The frame carries everything on a 27 g indoor quadcopter and shields its four 31 mm propellers, whose tips run 20.1 to 21.8 mm above the floor. From the floor under the craft's middle, nose toward -y, it holds four upright 6 x 15 mm motors at x, y = ±23 mm, top faces at 18 mm, each standing on the 0.25 mm wall of its open-ended can, wires leaving below; a circuit board on four 2.4 mm bore grommets, seated at 18 mm and 18.4 mm out on both axes, with 1.2 x 5 mm thread-forming screws and connectors hanging to 14 mm, four of 4.25 x 3.2 mm for the motors at x = ±11.4, y = ±3.5 mm, turned 45 degrees, and a 7.5 x 2.45 mm USB socket at x = 0, y = -6.5 mm; and an 11 x 6 x 51 mm cell, underside at 7.7 mm, nose at y = -27.8 mm, sliding out rearward, its last 4.3 mm capped 12.2 mm wide. The side grommets' top 0.6 mm, below 20.7 mm, belongs to another part's spigots; expect 20 N down on a motor, 14 N on the board, daily collisions and 30,000 frames a year.

Collisions call for a material that bends and recovers, and 30,000 a year pays for a mould, so this is one PP injection moulding with 0.75 mm duct walls.

Each duct has a 32.2 mm throat and flares to a 36 mm lip at 22.7 mm, above the blade tips. Three struts carry a socket whose 5.91 mm bore pinches the motor's foot. The wires leave by one of its two windows, and the rounded base is the landing foot. A 20 N push puts about 12 MPa on the 1.7 mm² seat; the 0.75 mm strap below it bends and needs a test.

Webs between the ducts carry 2.4 mm posts with 0.95 mm pilots. The side posts stop 0.6 mm short for the spigots.

The cell runs in an 11.3 mm channel. Four jaws press 0.35 mm into its sides, and two lugs stop its cap. The strap below and the bars above are staggered along the cell, so the mould opens in a straight pull.

The part in CadQuery (millimetres):

```python
"""Frame."""

import math
import cadquery as cq

ARM = 23
ROTORS = [("front left", 1, -1, -1, 110), ("front right", -1, -1, 1, 53), ("rear right", -1, 1, -1, 28), ("rear left", 1, 1, 1, 41)]
MOTOR_Z = 18
MOTOR_L = 15
WALL, DRAFT = 0.75, 1
SHUT_OFF = 3  # the least angle at which a mould's steel shuts on steel
DUCT_Z, DUCT_H, DUCT_BORE, LIP_R, LIP_T, LIP_CROWN = 16.7, 6, 32.2, 18, 0.7, 0.25
DUCT_WAIST = (16.6, 19.8)  # radius and height of the flare's middle
STRUTS, STRUT_W = 3, 2
STRUT_ROOT, STRUT_END = (3.3, 14.6, 2.6), (16.55, 16.8, 1.7)  # radius, underside, depth
STRUT_SIDE = 0.9
SOCKET_BORE, SOCKET_MOUTH, FLAT_ANGLE = 5.91, 6.18, 28  # grips the 6 mm can at its foot, and by four flats in the collar
COLLAR_D, COLLAR_TOP, BAND_D, BAND_Z, BAND_H = 7.6, 17.4, 7.9, 14.3, 1
FOOT_D, FOOT_ROUND, BOWL_D, BOWL_ROUND = 7.4, 2.9, 5.3, 1.7
FOOT_W, WINDOW_W, WINDOW_FLARE = 3.4, 4.9, 16
WINDOW_LEAN, LEG_W, LEG_LEAN = 4, 5, 1.5  # the windows narrow upward so that the mould's core can shut on its pin
POST_R = 18.4  # whoop board pattern: 26 mm square, turned 45 degrees
POST_D, POST_TOP, PILOT_D = 2.4, 20.7, 0.95
SEAT_D, SEAT_Z, SEAT_H = 6.2, 18, 1.4
RIB_T, WEB_Z, EAR_RIB = 0.9, 14.6, 22.8
DIAGONAL_T, DIAGONAL_Z, HAUNCH_R = 1.2, 13.6, 13.5  # a diagonal rib runs out under its strut at this radius of the duct
RAIL_FRONT, RAIL_REAR, RAIL_Z, RAIL_TOP, BUTTRESS_X = -10.5, 15.5, 13, 16.4, 10
STRAP_Y, STRAP_W, CRADLE_T, CELL_PLAY = 4, 6, 1.1, 0.15
GRIP_YS, GRIP_W, GRIP_Z, GRIP_H, GRIP = (-7.6, 12.4), 4.4, 9.2, 1.2, 0.35  # four spring jaws, drawn into the cell's sides by their preload
GUARD_YS, GUARD_RISE = (-4.6, -3.4, 0.3), 1.3  # a ramp leads the cell under the USB socket
BAR_Y, PAD_W, STOP_Z = 8.2, 6, 11  # a bar, a keel and four pads roof the cell; its cap stops on two lugs
CELL_W, CELL_T, CELL_L, CELL_NOSE, CELL_Z = 11, 6, 51, -27.8, 7.7
CELL_CAP_L = 4.3
SPIGOT_L = 0.6
SCREW_D = 1.2
DUCT_TOP = DUCT_Z + DUCT_H
CELL_TAIL, CELL_TOP = CELL_NOSE + CELL_L, CELL_Z + CELL_T
STRAP_Z, RAIL_X, STOP_Y = CELL_Z - CELL_PLAY, CELL_W / 2 + CELL_PLAY, CELL_TAIL - CELL_CAP_L
CORNERS = [(sx * ARM, sy * ARM) for _, sx, sy, _, _ in ROTORS]
DUCTS = [cq.Location((x, y, 0), (0, 0, 1), math.degrees(math.atan2(-y, -x))) for x, y in CORNERS]
POSTS = [(0, -POST_R), (0, POST_R), (POST_R, 0), (-POST_R, 0)]


def slope(degrees):
    return math.tan(math.radians(degrees))


def rounded(outline, corners, radius):
    """A polygon with the selected corners rounded."""
    return cq.Sketch().polygon([*outline, outline[0]]).vertices(corners).fillet(radius)


def polar(part, count, radius=0, start=0):
    """Copies of a part, evenly spaced around the z axis and turned with it."""
    turns = [cq.Location((0, 0, 0), (0, 0, 1), start + i * 360 / count) for i in range(count)]
    return part.newObject([part.val().moved(turn * cq.Location((radius, 0, 0))) for turn in turns])


def socket_room():
    """The motor's bore with its lead-in, its seat, and the bowl where the leads turn."""
    seat = MOTOR_Z - MOTOR_L
    half = rounded(
        [(0, WALL), (BOWL_D / 2 - 0.03, WALL), (BOWL_D / 2, seat), (SOCKET_BORE / 2, seat), (SOCKET_MOUTH / 2, COLLAR_TOP), (0, COLLAR_TOP)],
        cq.NearestToPointSelector((BOWL_D / 2 - 0.03, WALL, 0)),
        BOWL_ROUND,
    )
    room = cq.Workplane("XZ").placeSketch(half).revolve(360, (0, 0, 0), (0, 1, 0))
    for side in (1, -1):
        # as tight as the foot of the bore at the top of the band
        flats = (
            cq.Workplane("XY")
            .rect(SOCKET_BORE - 2 * (BAND_Z + BAND_H) * slope(DRAFT * 0.6), BAND_D)
            .extrude(COLLAR_TOP, taper=-DRAFT * 0.6)
            .rotate((0, 0, 0), (0, 0, 1), side * FLAT_ANGLE)
        )
        room = room.intersect(flats)
    return room.union(cq.Solid.makeCone(SOCKET_BORE / 2 - 0.1, SOCKET_MOUTH / 2 + 0.25, 0.7, cq.Vector(0, 0, COLLAR_TOP - 0.5)))


def socket_windows():
    """Two windows, which leave the legs and the foot. Their flared sides lean, and meet the bore in a blunt edge; a flat trims each side of the legs."""
    near, far = FOOT_W / 2, BAND_D
    low = (0, 0, -0.1)
    waist, mouth = (WINDOW_W / 2 + (x - near) * slope(WINDOW_FLARE) for x in (near / 2, far))
    window = (
        cq.Workplane("XY", origin=low)
        .polyline([(near / 2, -waist), (far, -mouth), (far, mouth), (near / 2, waist)])
        .close()
        .extrude(BAND_Z + 0.1, taper=WINDOW_LEAN)
    )
    flat = cq.Workplane("XY", origin=low).center(LEG_W, 0).rect(LEG_W, BAND_D).extrude(BAND_Z + 0.1, taper=LEG_LEAN)
    inner = near + COLLAR_TOP * slope(SHUT_OFF)
    foot = (
        cq.Workplane("XZ")
        .polyline([(-near, -0.2), (near, -0.2), (inner, COLLAR_TOP - 0.2), (-inner, COLLAR_TOP - 0.2)])
        .close()
        .extrude(far, both=True)
    )
    return window.union(flat).cut(foot).mirror("YZ", union=True)


def strut_section(radius, underside, depth):
    shoulder, crest = underside + STRUT_SIDE, underside + depth
    return (
        cq.Workplane("YZ", origin=(radius, 0, 0))
        .moveTo(-STRUT_W / 2, shoulder)
        .lineTo(-STRUT_W / 2, underside)
        .lineTo(STRUT_W / 2, underside)
        .lineTo(STRUT_W / 2, shoulder)
        .bezier([(STRUT_W / 2, shoulder), (0, 2 * crest - shoulder), (-STRUT_W / 2, shoulder)])
        .close()
        .val()
    )


def duct_outside():
    """Three points of the duct's outer face: foot, waist and lip."""
    return (DUCT_BORE / 2 + WALL, DUCT_Z), (DUCT_WAIST[0] + WALL, DUCT_WAIST[1]), (LIP_R, DUCT_TOP - LIP_T)


def duct():
    """One flared duct with its struts and motor socket."""
    # Socket: two legs and a rounded foot, under a collar
    band_top = BAND_Z + BAND_H
    half = rounded(
        [(0, 0), (FOOT_D / 2 - 0.04, 0), (BAND_D / 2, band_top - 0.3), (COLLAR_D / 2, band_top), (COLLAR_D / 2 - 0.06, COLLAR_TOP), (0, COLLAR_TOP)],
        cq.NearestToPointSelector((FOOT_D / 2 - 0.04, 0, 0)),
        FOOT_ROUND,
    )
    socket = cq.Workplane("XZ").placeSketch(half).revolve(360, (0, 0, 0), (0, 1, 0)).cut(socket_windows()).cut(socket_room())
    # Duct
    foot, waist, lip = duct_outside()
    throat, mouth = (DUCT_BORE / 2, DUCT_Z), (LIP_R - LIP_T, DUCT_TOP - LIP_CROWN)
    flare = (
        cq.Workplane("XZ")
        .moveTo(*throat)
        .threePointArc(DUCT_WAIST, mouth)
        .threePointArc((LIP_R - LIP_T / 2, DUCT_TOP), (LIP_R, DUCT_TOP - LIP_CROWN))
        .lineTo(*lip)
        .threePointArc(waist, foot)
        .close()
        .revolve(360, (0, 0, 0), (0, 1, 0))
    )
    strut = cq.Workplane(obj=cq.Solid.makeLoft([strut_section(*STRUT_ROOT), strut_section(*STRUT_END)]))
    return socket.union(flare).union(polar(strut, STRUTS))


def rib(outline, plane, width=RIB_T):
    """An upright rib in that plane, drafted toward its underside."""
    thick = width / 2 + (DUCT_TOP - STOP_Z) * slope(DRAFT) * 0.6
    draft = (
        cq.Workplane(cq.Plane(plane.origin, plane.zDir, plane.xDir * -1))
        .polyline([(-width / 2, STOP_Z), (width / 2, STOP_Z), (thick, DUCT_TOP), (-thick, DUCT_TOP)])
        .close()
        .extrude(2 * ARM, both=True)
    )
    return cq.Workplane(plane).polyline(outline).close().extrude(width, both=True).intersect(draft)


def gusset(top):
    """The end of a rib that runs up a duct's wall to the lip and blends down to the rib's top, as radii of the duct and heights."""
    foot, waist, lip = duct_outside()
    inset = WALL / 2
    return [(foot[0] - inset, DUCT_Z + 0.1), (waist[0] - inset, waist[1]), (lip[0] - inset, lip[1]), (LIP_R + 0.05, lip[1]), (LIP_R + 0.45, top + 0.8), (LIP_R + 0.8, top + 0.25), (LIP_R + 1.4, top)]


def hanger(y, width, low):
    """From the side, what hangs from a rail: it narrows downward."""
    root = width / 2 + (RAIL_Z - low) * slope(SHUT_OFF + 1)
    return [(y - root, RAIL_Z), (y - width / 2, low), (y + width / 2, low), (y + root, RAIL_Z)]


def rail_side():
    """A rail with its two jaws and the strap, seen from the side."""
    front, rear = (hanger(y, GRIP_W, GRIP_Z) for y in GRIP_YS)
    return rounded(
        [(RAIL_FRONT, RAIL_TOP), *front[1:], *hanger(STRAP_Y, STRAP_W - 0.4, STRAP_Z - CRADLE_T - 0.2), *rear, (RAIL_REAR - 0.25, RAIL_Z), (RAIL_REAR, RAIL_TOP)],
        cq.selectors.BoxSelector((RAIL_FRONT, RAIL_Z - 0.01, -1), (GRIP_YS[1], RAIL_Z + 0.01, 1)),
        0.5,
    )


def guard_line(rise):
    """The guard ramp from the side, that far above its underside."""
    return [(y, CELL_TOP + rise + z) for y, z in zip(GUARD_YS, (0, 0, GUARD_RISE))]


def jaw_pad():
    """The swelling on a left jaw: a shallow arc in plan, so that the cell slides in and out, with a slope above it."""
    crest, half = CELL_W / 2 - GRIP, GRIP_W / 2 - 0.1
    side = (
        cq.Workplane("XZ")
        .polyline([(crest - 0.1, GRIP_Z), (RAIL_X + 0.2, GRIP_Z), (RAIL_X + 0.2, GRIP_Z + 2 * GRIP_H), (crest - 0.1, GRIP_Z + GRIP_H * 0.8)])
        .close()
        .extrude(GRIP_W, both=True)
    )
    return (
        cq.Workplane("XY", origin=(0, 0, GRIP_Z))
        .moveTo(RAIL_X + 0.1, -half)
        .threePointArc((crest, 0), (RAIL_X + 0.1, half))
        .close()
        .extrude(2 * GRIP_H)
        .intersect(side)
    )


def cradle():
    """Two rails with their jaws and the strap, cut from one drafted channel, and the roof over the cell."""
    floor, lean, outer = STRAP_Z - CRADLE_T, (RAIL_TOP - STRAP_Z) * slope(DRAFT * 0.6), RAIL_X + CRADLE_T
    channel = rounded([(-outer, floor), (outer, floor), (outer + lean, RAIL_TOP), (-outer - lean, RAIL_TOP)], "<Y", CRADLE_T + 0.4)
    trough = rounded([(-RAIL_X, STRAP_Z), (RAIL_X, STRAP_Z), (RAIL_X + lean, RAIL_TOP), (-RAIL_X - lean, RAIL_TOP)], "<Y", 0.4)
    cage = (
        cq.Workplane("XZ")
        .placeSketch(channel)
        .extrude(ARM, both=True)
        .cut(cq.Workplane("XZ").placeSketch(trough).extrude(ARM, both=True))
        .intersect(cq.Workplane("YZ").placeSketch(rail_side()).extrude(CELL_W, both=True))
    )
    for y in GRIP_YS:
        cage = cage.union(polar(jaw_pad(), 2).translate((0, y, 0)))
    # Guard ramp and bar, which keep the rails from twisting
    half = RAIL_X + CRADLE_T / 2
    guard = (
        cq.Workplane("YZ")
        .polyline([*guard_line(0), *guard_line(RIB_T)[:0:-1], (GUARD_YS[1] - 0.1, RAIL_TOP), (GUARD_YS[0] + 0.1, RAIL_TOP)])
        .close()
        .extrude(half, both=True)
    )
    bar = rib([(-half, CELL_TOP), (half, CELL_TOP), (half, RAIL_TOP), (-half, RAIL_TOP)], cq.Plane.named("XZ", (0, BAR_Y, 0)), CRADLE_T)
    # Keel, from the bar to the rear post
    seat, post = POST_R - SEAT_D / 2, POST_R - POST_D / 2 + 0.3
    keel = rib(
        [(BAR_Y, CELL_TOP), (post, CELL_TOP), (post, SEAT_Z - WALL / 2), (seat + 0.1, SEAT_Z - WALL / 2), (seat - 1, RAIL_TOP - 1), (BAR_Y, RAIL_TOP - 1)],
        cq.Plane.named("YZ"),
    )
    # A short buttress on each rail, between the board's motor connectors
    buttress = rib(
        [(half, RAIL_Z + 0.3), (outer + 0.2, RAIL_Z + 0.3), (BUTTRESS_X, RAIL_TOP - 0.9), (BUTTRESS_X, RAIL_TOP), (half, RAIL_TOP)],
        cq.Plane.named("XZ"),
    )
    return cage.union(guard).union(bar).union(keel).union(polar(buttress, 2))


def rail_end():
    """The left rail ends in a lug that stops the cell's cap, and is tied up the rear duct's wall."""
    outer = RAIL_X + CRADLE_T + 0.12
    block = (
        cq.Workplane("XY", origin=(0, 0, RAIL_TOP - 0.1))
        .polyline([(0, 0), (outer, 0), (outer, STOP_Y), (0, STOP_Y)])
        .close()
        .extrude(DUCT_H, taper=-DRAFT)
    )
    lug = rib(
        [(RAIL_REAR - 0.5, RAIL_Z + 0.1), (RAIL_REAR + 0.5, RAIL_Z + 0.1), (STOP_Y - 1.5, STOP_Z), (STOP_Y, STOP_Z), (STOP_Y, RAIL_TOP), (RAIL_REAR - 0.5, RAIL_TOP)],
        cq.Plane.named("YZ", (RAIL_X + CRADLE_T / 2, 0, 0)),
        CRADLE_T,
    )
    return (
        cq.Workplane("XZ", origin=(ARM, ARM, 0))
        .polyline([(DUCT_BORE / 2 + WALL / 2, RAIL_TOP - 0.1), *gusset(RAIL_TOP)[:5], (LIP_R + 0.55, RAIL_TOP - 0.1)])
        .close()
        .revolve(360, (0, 0, 0), (0, 1, 0))
        .intersect(block)
        .union(lug)
    )


def make_frame():
    foot_r = DUCT_BORE / 2 + WALL
    xz, yz = cq.Plane.named("XZ"), cq.Plane.named("YZ")
    unit, end = duct(), rail_end()
    frame = cradle()
    for place in DUCTS:
        frame = frame.union(unit.newObject([unit.val().moved(place)]))
    frame = frame.union(end).union(end.mirror("YZ"))
    # Ribs that carry the inner struts on to the rails
    diagonal, rail = ARM * math.sqrt(2), (RAIL_X + CRADLE_T * 0.65) * math.sqrt(2)
    haunch = [(foot_r + 1.5, DIAGONAL_Z + 0.5), (HAUNCH_R, STRUT_END[1] - 0.3), *gusset(RAIL_TOP)]
    carrier = rib([(rail, DIAGONAL_Z), *[(diagonal - r, z) for r, z in haunch], (rail, RAIL_TOP)], xz, DIAGONAL_T)
    frame = frame.union(polar(carrier, 4, start=45))
    # Webs between the ducts, each with a grommet seat and a post
    end = [(ARM - math.sqrt(r * r - (ARM - POST_R) ** 2), z) for r, z in [(foot_r + 0.9, WEB_Z), *gusset(SEAT_Z - 0.2)]]
    seat = cq.Solid.makeCone(SEAT_D / 2, SEAT_D / 2 - SEAT_H * slope(DRAFT), SEAT_H, cq.Vector(0, 0, SEAT_Z - SEAT_H))
    web = (
        cq.Workplane(obj=seat)
        .cut(cq.Workplane("XY", origin=(0, 0, SEAT_Z - WALL)).circle(SEAT_D / 2 - WALL).extrude(-SEAT_H))
        .union(rib(end + [(-x, z) for x, z in reversed(end)], yz))
    )
    frame = frame.union(polar(web, 4, POST_R))
    # outward from the side posts, under their seats
    ear = rib([(1, WEB_Z), (SEAT_D / 2, WEB_Z), (EAR_RIB - POST_R, RAIL_TOP - 0.3), (EAR_RIB - POST_R, SEAT_Z - 0.2), (1, SEAT_Z - 0.2)], xz)
    frame = frame.union(polar(ear, 2, POST_R))
    # pads that bear on the cell
    for side in (1, -1):
        pad = rib([(side * 1.5, WEB_Z), (side * 1.8, CELL_TOP), (side * PAD_W / 2, CELL_TOP), (side * (PAD_W / 2 + 1), WEB_Z)], yz)
        frame = frame.union(polar(pad, 2, POST_R, 90))
    # The side posts leave room for the other part's spigots
    for x, y in POSTS:
        top = POST_TOP - (SPIGOT_L if x else 0)
        post = (
            cq.Workplane(obj=cq.Solid.makeCone(POST_D / 2, POST_D / 2 - 0.03, top - SEAT_Z, cq.Vector(x, y, SEAT_Z)))
            .union(cq.Solid.makeCone(POST_D / 2 - 0.05, POST_D / 2, SEAT_Z - WEB_Z + 0.1, cq.Vector(x, y, WEB_Z - 0.1)))
            .edges(">Z")
            .chamfer(0.2)
        )
        frame = (
            frame.union(post)
            .copyWorkplane(cq.Workplane("XY", origin=(0, 0, top)))
            .pushPoints([(x, y)])
            .cskHole(PILOT_D, SCREW_D, 82, top - WEB_Z + 0.2)
        )
    return frame


result = make_frame()
```
